Two front legs hold up a small camera drone; that makes 120,000 a year. Each closes the underside of a motor pod.

Datum: the pod's centre, at its lower rim, x pointing outward along the arm. The pod is 21.1 mm wide inside and its deck lies 5.3 mm above the rim. Two bosses for M1.6 screws end 2.2 mm above the rim at (1.2, ±7.2). Motor screws hang within 8.3 mm of the centre, down to 2.9 mm above the rim. Motor leads and an aerial cable come in from the hinge side.

The ground is 41.7 mm below the rim. A rubber foot 1.5 mm thick goes between, with a plug of 3.2 x 10.8 mm, 3.5 mm long. The leg also houses a strip aerial of 28 x 7 x 0.6 mm. Allow for the whole aircraft, 3.5 N, landing on one leg.

The leg has to be light, let radio waves through and take knocks, so it is moulded in ABS. It is hollow from end to end, with walls of 1 mm, which leaves room for the aerial and an open end for the rubber foot's plug. The bore there is 0.4 mm smaller than the plug and grips it.

The section tapers from 14.8 x 6.8 mm at the root to 12.4 x 4.8 mm at the foot, so the core draws out easily and the strength is at the top.

A rim 20.9 mm wide fills the pod and rises 5.2 mm, almost to the deck. A straight landing pushes on the ends of the two bosses, which the cups touch, and on the pod's lower edge, which the leg's outer corners overlap by 0.4 mm. It does not pull on the two screws. The deck is 0.1 mm above the rim and helps only if the plastic gives that much. The rim is only 0.9 mm thick and clears the motor screws. A gap on the hinge side lets the leads in. The screw heads sit in cups in the 1.1 mm floor.

CAD program (FreeCAD, mm):

```python
"""Leg."""

import math

import FreeCAD as App
import Part
from FreeCAD import Vector

WALL = 1.2
DRAFT = 0.7
SEAM = 0.1
SMALL_CLEAR, SMALL_HEAD = 1.8, 3.4
POD_R, POD_H, POD_RECESS, POD_SCREWS = 11.75, 9, 2.5, [(1.2, 7.2), (1.2, -7.2)]
LID = 1.1
CUP_H = 2.2
CUP_FLOOR = 0.8
CUP_D = 5.1
LEG_RIM = 0.9
LEG = [(0, 6.4, 3.4, 7.4), (-40.2, 7, 2.4, 6.2)]  # z, x of the middle, half thickness, half chord
GATE_FLAT = 0.5  # on the leg's rim, for what is left of its gate


def outline(x, z, a, b, r):
    """A rounded rectangle about (x, 0) at height z, with half sides a and b."""
    arcs = []
    for cx, cy, start in (
        (x + a - r, b - r, 0),
        (x - a + r, b - r, 90),
        (x - a + r, -b + r, 180),
        (x + a - r, -b + r, 270),
    ):
        angles = [math.radians(start + turn) for turn in (0, 45, 90)]
        arcs.append(Part.Arc(*[Vector(cx + r * math.cos(t), cy + r * math.sin(t), z) for t in angles]))
    edges = []
    for arc, following in zip(arcs, arcs[1:] + arcs[:1]):
        edges.append(arc.toShape())
        edges.append(Part.LineSegment(arc.EndPoint, following.StartPoint).toShape())
    return Part.Wire(edges)


def lean(height, draft=DRAFT):
    return abs(height) * math.tan(math.radians(draft))


def prism(x0, x1, y0, y1, z0, z1, draft=DRAFT):
    """The rectangle at z0, drawn to z1, where it is narrower by its draft."""
    ends = []
    for z, i in ((z0, 0), (z1, lean(z1 - z0, draft))):
        ends.append(Part.makePolygon([
            Vector(x0 + i, y0 + i, z),
            Vector(x1 - i, y0 + i, z),
            Vector(x1 - i, y1 - i, z),
            Vector(x0 + i, y1 - i, z),
            Vector(x0 + i, y0 + i, z),
        ]))
    return Part.makeLoft(ends, True, True)


def block(x0, x1, y0, y1, z0, z1):
    return Part.makeBox(x1 - x0, y1 - y0, z1 - z0, Vector(x0, y0, z0))


def post(d, z0, z1, at=(0, 0), draft=DRAFT):
    """A boss or a core pin of diameter d at z0, narrower at z1."""
    (low, r_low), (high, r_high) = sorted([(z0, d / 2), (z1, d / 2 - lean(z1 - z0, draft))])
    return Part.makeCone(r_low, r_high, high - low, Vector(at[0], at[1], low))


def pin(d, z0, z1, at=(0, 0)):
    return Part.makeCylinder(d / 2, z1 - z0, Vector(at[0], at[1], z0))


def leg_form(inset=0.0, over=0.0):
    (z0, x0, a0, b0), (z1, x1, a1, b1) = LEG
    wires = []
    for t in (over / z1, 1 - over / z1):
        z, x = z0 + t * (z1 - z0), x0 + t * (x1 - x0)
        a, b = a0 + t * (a1 - a0), b0 + t * (b1 - b0)
        wires.append(outline(x, z, a - inset, b - inset, a - 0.1 - inset))
    return Part.makeLoft(wires, True, True)


def make_leg():
    r, top = POD_R - WALL - SEAM, POD_H - POD_RECESS - WALL - SEAM
    # the rim fills the pod and ends 0.1 under its deck
    leg = post(2 * r, 0, top, draft=1).fuse(leg_form()).removeSplitter()
    bore = post(2 * (r - LEG_RIM), top, LEG[1][0] - 1, draft=0.5)
    leg = leg.cut(bore.common(block(-r, r, -r, r, LID, top).fuse(leg_form(1, 2))))
    leg = leg.cut(prism(-12, -5, -3.3, 3.3, LID, top, -DRAFT))
    leg = leg.cut(block(-12, GATE_FLAT - r, -4, 4, 0, top))
    # Screw cups
    for at in POD_SCREWS:
        leg = leg.fuse(post(CUP_D, LID / 2, CUP_H, at)).removeSplitter()
        leg = leg.cut(pin(SMALL_HEAD, -1, CUP_H - CUP_FLOOR, at))
        leg = leg.cut(pin(SMALL_CLEAR, 0, CUP_H, at))
    return leg.removeSplitter()


result = make_leg()
Part.show(result)
```
